A pleated membrane needs a support on its inside. Liquid is pushed inward through the pleats and runs away down the middle of this part.

Take one end as datum. Both ends are flat, at 0 and 113 mm, and are fused to end caps. On each cap a ring of melt, 1.5 mm high, begins at 29.2 mm diameter, outside this part. One cap has a funnel with a 23 mm mouth, which the bore should meet. The pleats slide on over the outside with their inner folds at 29.4 mm diameter. They must not be cut or snagged.

The pressure difference is 3 bar inward at 20 °C and can last, in photoresist; allow a factor of two against collapse. Filtrate must enter along the whole length, and the bore must stay above 143 mm². Make 50,000 a year, with no metal.

Collapse decides the wall. The core is a 29 mm PP tube with a 3 mm wall and 14 rows of windows, 3 mm high at 7.5 mm pitch. That leaves hoops 4.5 mm high. With a creep modulus of 400 MPa they buckle near 3 × 400 × 10.1 / (13³ × 7.5) = 0.7 MPa, over twice the load. A 2 mm wall would fail at about 0.2 MPa.

Eight ribs, 4 mm wide, join the hoops, and a solid rim at each end gives the weld full material.

It is injection moulded with four slides, each forming a quarter of the windows, which have 2° of draft. Two bore cores meet in the middle with 0.6° each, so the bore narrows to about 21.8 mm there, still over 370 mm². The bore has 24 narrow flats on which the slides shut without flash. Chamfers of 0.6 mm on the outer end edges lead the pleats on.

CAD program (FreeCAD, mm):

```python
"""Core."""

from math import cos, pi, radians, sin, sqrt, tan

import FreeCAD as App
import Part
from FreeCAD import Vector

SLEEVE_DRAFT = 0.6  # degrees, in the bore, from each end
SHORT_DRAFT = 2  # degrees, on the windows
PACK_L = 113
CORE_R, CORE_WALL = 14.5, 3
CORE_ROWS, CORE_WINDOW_H = 14, 3
RIB_W, RIM_H, BORE_FLATS = 4, 4, 24
ENTRY = 0.6  # lead-in for the pleats, on both ends


def lean(height, angle=SHORT_DRAFT):
    return height * tan(radians(angle))


def sleeve_bore(radius):
    """A bore drafted from both ends. It has narrow flats, on which the window slides shut without flash."""
    sections = []
    for z, r in ((0, radius), (PACK_L / 2, radius - lean(PACK_L / 2, SLEEVE_DRAFT)), (PACK_L, radius)):
        corner_r = r / cos(pi / BORE_FLATS)
        angles = [(2 * i + 1) * pi / BORE_FLATS for i in range(BORE_FLATS)]
        points = [Vector(corner_r * cos(a), corner_r * sin(a), z) for a in angles]
        sections.append(Part.makePolygon(points + points[:1]))
    return Part.makeLoft(sections, True, True)


def sleeve(radius, wall, rows, window_h):
    """A tube with rows of windows between eight ribs; one slide forms each quarter."""
    inner_h = window_h - 2 * lean(radius / 2)
    points = [Vector(radius, 0, -window_h / 2), Vector(radius, 0, window_h / 2),
              Vector(radius / 2, 0, inner_h / 2), Vector(radius / 2, 0, -inner_h / 2)]
    slot = Part.Face(Part.makePolygon(points + points[:1])).extrude(Vector(0, radius, 0))

    # the room between a rib on the slide's middle and the next, on its edge
    points = [Vector(radius / 2, RIB_W / 2 + lean(radius / 2), -window_h), Vector(radius, RIB_W / 2, -window_h),
              *[Vector(x, x - RIB_W / sqrt(2), -window_h) for x in (radius, radius / 2)]]
    room = Part.Face(Part.makePolygon(points + points[:1])).extrude(Vector(0, 0, 2 * window_h))

    window = slot.common(room).Solids[0]
    pair = [window, window.mirror(Vector(0, 0, 0), Vector(0, 1, 0))]
    pitch = (PACK_L - 2 * RIM_H) / rows
    windows = []
    for row in range(rows):
        z = PACK_L / 2 + (row - (rows - 1) / 2) * pitch
        for quarter in range(4):
            for w in pair:
                windows.append(w.rotated(Vector(0, 0, 0), Vector(0, 0, 1), 90 * quarter).translated(Vector(0, 0, z)))

    tube = Part.makeCylinder(radius, PACK_L).cut(sleeve_bore(radius - wall))
    return tube.cut(windows)


core = sleeve(CORE_R, CORE_WALL, CORE_ROWS, CORE_WINDOW_H)
# the outer circles of the two ends are the only closed edges
ends = [e for e in core.Edges if len(e.Vertexes) == 1]
core = core.makeChamfer(ENTRY, ends)

result = core
Part.show(result)
```
